A control cabinet stands in the open on a tunnel machine, under dripping water. Its folded shell has a back and two sides, but no top. This part closes it.

Measured from the outer face of the back:

- The shell is 503 mm wide outside. A welded door frame ends 377.5 mm ahead of the back.
- The door is a sheet folded back over the frame at both sides, and open at top and bottom. It is 518 mm wide, and its face lies at 384.5 mm. Its upper edge ends 2 mm below the shell's.
- Water from above must not run into the gap between door and frame.
- The door is taken off forward, and the part must not hinder that.
- Inside are controllers and relays, so the joint to the shell must be tight.
- Six a year.

A lid flush with the shell would let water run down straight into the door's gap. This one is a small roof. It measures 410 × 530 mm and stands out 12 mm past the door's face, 6 mm past its sides and 13.5 mm behind the back. Drips fall clear of the gasket.

The door slides out forward under the overhang, as its edge lies 2 mm lower.

It is cut from 3 mm S235 sheet, thick enough to be welded all round to shell and frame without burning through. The weld makes the joint tight, so it needs no seal or screws. The plate stays flat: folding a drip edge down at the front would stop the door. Corners have a radius of 10 mm, since people work beside them.

CAD program (CadQuery, mm):

```python
"""Cabinet top. Its underside lies on z = 0 and x points to the door; the origin is 191.5 ahead of the back's outer face, midway between the sides."""

import cadquery as cq

CABINET = (370, 500, 650)
CABINET_T = 3


def make_cabinet_top():
    return (
        cq.Workplane("XY")
        .box(CABINET[0] + 40, CABINET[1] + 30, CABINET_T, centered=(True, True, False))
        .edges("|Z")
        .fillet(10)
    )


result = make_cabinet_top()
```
